- Lets a hand switch a 690 V circuit breaker, shows its state, and closes the opening it moves in.
- Datum: the pivot axis, handle upright. It swings 20° toward ON and 19.5° the other way.
- It mounts on a steel carrier's flat top, 30.7 mm above the pivot. The top is 1.5 mm thick and 15 mm long in the direction of swing, with a 3.2 mm hole in the centre, reached from below.
- The cover's opening is 18.6 mm wide and 31.2 mm long at its inner end. Around it the cover is hollowed to a 33.5 mm radius about the pivot, 23.4 mm wide.
- Pins on the carrier reach 28.5 mm from the pivot.
- The breaker's height limit lies 70 mm above the pivot.
- Switching takes a moment of 2,580 N mm before friction. The hand may need to give 100 N at most, and the handle must bear that.
- It must insulate the hand from the steel and not feed a flame.
- Yearly need: 100,000.

The hand must be insulated from a steel carrier, so the handle is plastic: flame-retardant polyamide with 30% glass, injection moulded.

- **Length.** It ends 56.5 mm from the pivot, which puts the fingers at about 50 mm. Switching then takes 2,580 / 50 = 52 N before friction.
- **Skirt.** A curved shield 1.8 mm thick, of 33 mm radius, runs 0.5 mm under the cover. It is 22 mm wide against the 18.6 mm opening and spans 95°, so at either end of the swing it still reaches within 0.5 mm of the opening's edge.
- **Saddle.** Two lips grip the carrier's top front and back and take the push. One tapping screw from below holds the handle down.
- **Grip.** It is 17.3 × 8.4 mm at the root. Two cores from below leave walls near 2 mm, which limits sink marks. At 100 N the root sees about 100 × 17 / 192 = 9 MPa.
- **Grooves.** Four cross the face that the finger pulls to switch off. They need a slide in the mould.

CAD program (build123d, mm):

```python
"""Handle."""

from build123d import *

SIDES = (-1, 1)
DRAFT = 0.5
PILOT = 2.3
SHEET = 1.5
YOKE_TOP = 30.7
YOKE_W = 15
SKIRT_R = 33
HANDLE_R = 56.5
ADD = Mode.ADD
CUT = Mode.SUBTRACT
FACING = Plane.XZ  # sketches in (x, z), with depth along -y


def prism(sketch, start, end, plane=Plane.XY, draft=0, mode=ADD):
    """A sketch extruded between two levels of a plane, narrowing toward the end."""
    way = Vector(0, 0, end - start).normalized()
    solids = extrude(sketch, abs(end - start), way, mode=Mode.PRIVATE).solids()
    if draft:
        solids = [s.draft(s.faces() - s.faces().filter_by(Plane.XY), Plane((0, 0, 0), z_dir=way), draft) for s in solids]
    return add([plane.offset(start) * s for s in solids], mode=mode)


def block(us, vs, levels, plane=Plane.XY, draft=0, mode=ADD, r=0):
    with BuildSketch() as s, Locations((sum(us) / 2, sum(vs) / 2)):
        Rectangle(abs(us[1] - us[0]), abs(vs[1] - vs[0]))
        if r:
            fillet(s.vertices(), r)
    return prism(s.sketch, *levels, plane, draft, mode)


def rounds(places, d, levels, plane=Plane.XY, draft=0, mode=ADD):
    with BuildSketch() as s, Locations(*places):
        Circle(d / 2)
    return prism(s.sketch, *levels, plane, draft, mode)


def span(half, middle=0):
    return middle - half, middle + half


def outline(*corners):
    """A face from corners (u, v) or (u, v, radius)."""
    with BuildSketch() as s:
        Polygon(*[c[:2] for c in corners])
        for c in corners:
            if len(c) > 2:
                fillet(s.vertices().sort_by_distance((*c[:2], 0))[0], c[2])
    return s.sketch


SKIRT_ANGLE, GRIPS = 47.5, [45.5 + 2.4 * i for i in range(4)]

with BuildPart() as p:
    with BuildSketch() as skirt:
        with BuildLine():
            CenterArc((0, 0), SKIRT_R - 0.9, 90 - SKIRT_ANGLE, 2 * SKIRT_ANGLE)
        trace(line_width=1.8)
    prism(skirt.sketch, *span(11), Plane.YZ)
    block(span(11), span(YOKE_W / 2 + 1.6), (31.5, YOKE_TOP - SHEET))  # saddle on the carrier, called yoke in the names
    block(span(12), span(YOKE_W / 2 + 0.1), (20, YOKE_TOP), mode=CUT)
    block(span(8.65), span(4.2), (32, HANDLE_R), draft=0.6, r=1.1)
    prism(outline((-5, HANDLE_R - 3.6), (0, HANDLE_R), (-5, HANDLE_R)), *span(10), Plane.YZ, mode=CUT)
    for s in SIDES:
        split(bisect_by=Plane((s * 4, 0, HANDLE_R), z_dir=(s * 0.2, -0.2, 1)), keep=Keep.BOTTOM)  # eased corners
        block((s * 2.9, s * 6.6), span(2.1), (YOKE_TOP, HANDLE_R - 3.5), draft=0.6, mode=CUT, r=0.8)
    for z in GRIPS:
        block(span(5.5), span(0.55, z), (-5, -3.4), FACING, mode=CUT)
    rounds([(0, 0)], PILOT + 0.1, (YOKE_TOP, HANDLE_R - 3.5), draft=DRAFT, mode=CUT)

result = p.part
```
